- Job: the fixed inner length of a drone's arm, between the body and the folding joint.
- Positions are distances from the craft's centre along the arm.
- Body side: a socket bored 30.1 mm, from 170 to 200, with an upright 3 mm pin hole at 185.5.
- Joint side: the same bore from 243 to 273, with a parallel pin hole at 257.5.
- Load: a rotor at 600 lifts with up to 80 N.
- Vibration: rotors turn at about 35 Hz in a loaded hover, and the whole arm's first bending mode must lie above that.
- Inside: power and signal leads, drawn through with a plug of 10.2 × 5.2 mm.
- Weather: rain and salt air.
- Quantity: 160 a year, four per craft.

Stiffness governs here, not strength. I saw 30 mm tube of 6061-T6 with a 2.5 mm wall to 102 mm, which leaves 1 mm of end play in all between the sockets' floors.

At the body socket's mouth the moment is 80 N × 0.4 m = 32 N m, and the stress 23 MPa. Even if the tube alone carried the load at the inner pin hole, it would see 28 MPa, before a notch factor of 3. The thick wall is for the vibration limit: it makes the tube 2.15 times as stiff as a 1 mm wall. I estimate the arm's first mode at 42 Hz, to be tested.

Both 3 mm holes are drilled in one jig, so that the pins stand parallel. The middle is painted; the ends stay bare for glue. The pins cross the 25 mm bore and leave 11 mm free on either side, so the plug still passes beside them.

The part in OpenSCAD (millimetres):

```openscad
// Inner arm tube. x runs outward along the arm from the tube's inner end, 170.5 from the craft's centre; z points up.

$fn = 96;

TUBE_D = 30;
INNER_WALL = 2.5;  // it keeps the arm's first mode above the rotor's speed in a loaded hover
INNER_TUBE_L = 102;
INNER_PIN_X = 15;
CROSS_PIN_D = 3;
FAR = 1000;
eps = 0.01;

pins = [INNER_PIN_X, INNER_TUBE_L - INNER_PIN_X];

module through(places, d, length = FAR) {
    for (p = places)
        translate(p)
            cylinder(d = d, h = length, center = true);
}

module tube(d, wall, length) {
    rotate([90, 0, 90])
        difference() {
            cylinder(d = d, h = length);
            translate([0, 0, -eps])
                cylinder(r = d / 2 - wall, h = length + 2 * eps);
        }
}

difference() {
    tube(TUBE_D, INNER_WALL, INNER_TUBE_L);
    through([for (x = pins) [x, 0, 0]], CROSS_PIN_D);
}
```
